- Job: closes the rear of a competition robot's frame, 711 mm wide, and ties together four fore-and-aft rails, each 77 mm high.
- Datum: y from the frame's centreline, d forward from the frame's rear face.
- The side rails start at d = 7.5. Their top flanges take M5 bolts at y = ±256.8 and ±345.5, d = 16.6 and 42; their bottom flanges at y = ±227.8 and ±345.5, d = 42.
- On top sit two bumper brackets (M5 at y = ±203.2 and ±228.6, d = 16.6), a regulator (y = 50.8 and 127, d = 42) and a lamp plate (y = -101.6 and -127, d = 42).
- More small equipment will be added during the season.
- Load: 3.4 kN forward on one rear corner in a crash.
- Indoors. One a year.

The rail has to grip the ends of four rails from above and below, so I make it a channel itself: 3 mm 5052, laser cut and bent, 711 mm long. Inside it measures 77 mm, the height of the side rails, and outside 83 mm. The bolts then hold each rail at both flanges.

In a crash the load passes through these bolts. At one corner there are six, so 3.4 kN comes to about 570 N each, which M5 carries easily.

The flanges are 52 mm deep, because the second bolt row lies at 42 mm and needs 10 mm of metal beyond it. Bends have a 4 mm inside radius.

Each flange has 54 holes of 5.3 mm in two rows. Most follow a 25.4 mm grid, so equipment can be added without drilling; the rest match the side rails, which lie off that grid. The laser makes extra holes at almost no cost.

The model, in FreeCAD:

```python
"""Rear rail. Here x is the brief's y, and y is its d; z counts up from the floor, 42 mm below the rail's underside."""

import FreeCAD as App
import Part
from FreeCAD import Vector

SHEET = 3
BEND_R = 4
BEND_OUT = BEND_R + SHEET
M5_HOLE = 5.3
RAIL_H, FLANGE, ROW, PITCH = 77, 26, 16, 25.4
FRAME_X, FRAME_Y = 359.5, 355.5
RAIL_LOW = 45
RAIL_TOP = RAIL_LOW + RAIL_H
RAIL_MID = RAIL_LOW + RAIL_H / 2
LANE = 85.7
OUTER_Y = FRAME_Y - FLANGE
INNER_Y = OUTER_Y - LANE - SHEET
OUTER_ROW, INNER_TOP_ROW, INNER_LOW_ROW = OUTER_Y + ROW, INNER_Y + ROW, INNER_Y + SHEET - ROW
RAIL_HOLES = [(k + 0.5) * PITCH for k in range(-14, 14)]
END_ROWS = (RAIL_HOLES[-1], RAIL_HOLES[-2])
END_FLANGE = 52
ACROSS = (-1, 1)


def bend(body, y, radius):
    """Rounds the two long edges at this y."""
    edges = [e for e in body.Edges
             if abs(e.BoundBox.XLength - 2 * FRAME_Y) < 0.01 and abs(e.CenterOfMass.y - y) < 0.01]
    return body.makeFillet(radius, edges)


def end_rail_body():
    """A channel across the frame that takes the side rails between its flanges."""
    body = Part.makeBox(2 * FRAME_Y, END_FLANGE, RAIL_H + 2 * SHEET, Vector(-FRAME_Y, 0, RAIL_LOW - SHEET))
    body = body.cut(Part.makeBox(2 * FRAME_Y, END_FLANGE - SHEET, RAIL_TOP - RAIL_LOW, Vector(-FRAME_Y, SHEET, RAIL_LOW)))
    body = bend(body, 0, BEND_OUT)
    body = bend(body, SHEET, BEND_R)

    grid = [k * PITCH for k in (*range(-8, 9), -12, -11, 11, 12)]
    holes = []
    for way, own in ((1, (9 * PITCH, INNER_TOP_ROW, OUTER_ROW)), (-1, (INNER_LOW_ROW, 10 * PITCH, OUTER_ROW))):
        along = grid + [side * x for x in own for side in ACROSS]
        holes += [Part.makeCylinder(M5_HOLE / 2, RAIL_H, Vector(x, FRAME_X - row, RAIL_MID), Vector(0, 0, way))
                  for x in along for row in END_ROWS]
    return body.cut(holes)


rail = end_rail_body()

result = rail
Part.show(result)
```
